A camera head rolls in a socket in a seagoing drone's bow. The socket needs a smooth lining that narrows the gap round the head. Sizes are from the camera ball's centre, going aft along the roll axis.

- The socket is 104.3 mm in diameter to 58 mm aft, where it starts to taper. The bow's deck slopes down across it, so it is open above: it goes round about the lower half of the lining at 58 mm aft, and less farther forward.
- The head is 90 mm in diameter up to 54 mm aft and turns freely about the axis.
- For service the whole head is drawn out forward, past the lining.
- A stop ridge in the socket lies within 45 mm of the axis, from 55 mm aft.
- The cameras tilt until they look square to the roll axis. The thermal camera's 20 mm window then lies from 2.5 to 22.5 mm aft, and its view widens from there, so the lining must not reach forward of 25 mm aft.
- Spray, wave slaps and sun.
- 20 a year.

The lining is a sleeve 104 mm in outside diameter that runs from 25 to 58 mm aft. It has 0.15 mm for the adhesive that holds it where the socket goes round it; the rest stands free above the bow.

At the front a lip narrows the opening to 95 mm. That leaves 2.5 mm round the turning head, enough to draw it out forward. Behind the lip the wall is only 2 mm thick, so the bore opens to 100 mm and stays well clear of the stop ridge. The lip is 4 mm thick at its inner edge and slopes back into the wall, which stiffens the part that waves strike. The front outer edge has a 1.5 mm chamfer.

The lining is only 33 mm long, for the thermal camera's sake. If it started at 8 mm aft it would cover more of the gap, but its front would be 17 mm too far forward and block the camera when it looks square to the roll axis. Starting at 25 mm clears the view to the sides, with the head rolled well over. Straight down, the camera still looks onto the bow under the socket, which no change to the lining can cure. Whether to move the head or accept that blind spot is for the lead engineer to choose.

It is sintered in PA12, sealed and painted. A turned ring would waste most of a thick bar, and twenty a year would not pay for a mould.

CAD program (FreeCAD, mm):

```python
"""Gimbal cowl. Lines the socket in the bow; along z, which points aft."""

import FreeCAD as App
import Part
from FreeCAD import Vector

BALL_R = 45
HOUSING_R = 52
HOUSING_RIM = 25  # behind the thermal camera's view when it looks square to the roll axis


def turned(*profile):
    """A solid of revolution about z through points (radius, z)."""
    points = [Vector(r, 0, z) for r, z in profile]
    face = Part.Face(Part.makePolygon(points + points[:1]))
    return face.revolve(Vector(0, 0, 0), Vector(0, 0, 1), 360)


cowl = turned(
    (BALL_R + 2.5, HOUSING_RIM),
    (HOUSING_R - 1.5, HOUSING_RIM),
    (HOUSING_R, HOUSING_RIM + 1.5),
    (HOUSING_R, 58),
    (HOUSING_R - 2, 58),
    (HOUSING_R - 2, HOUSING_RIM + 7),
    (BALL_R + 2.5, HOUSING_RIM + 4),
)

result = cowl
Part.show(result)
```
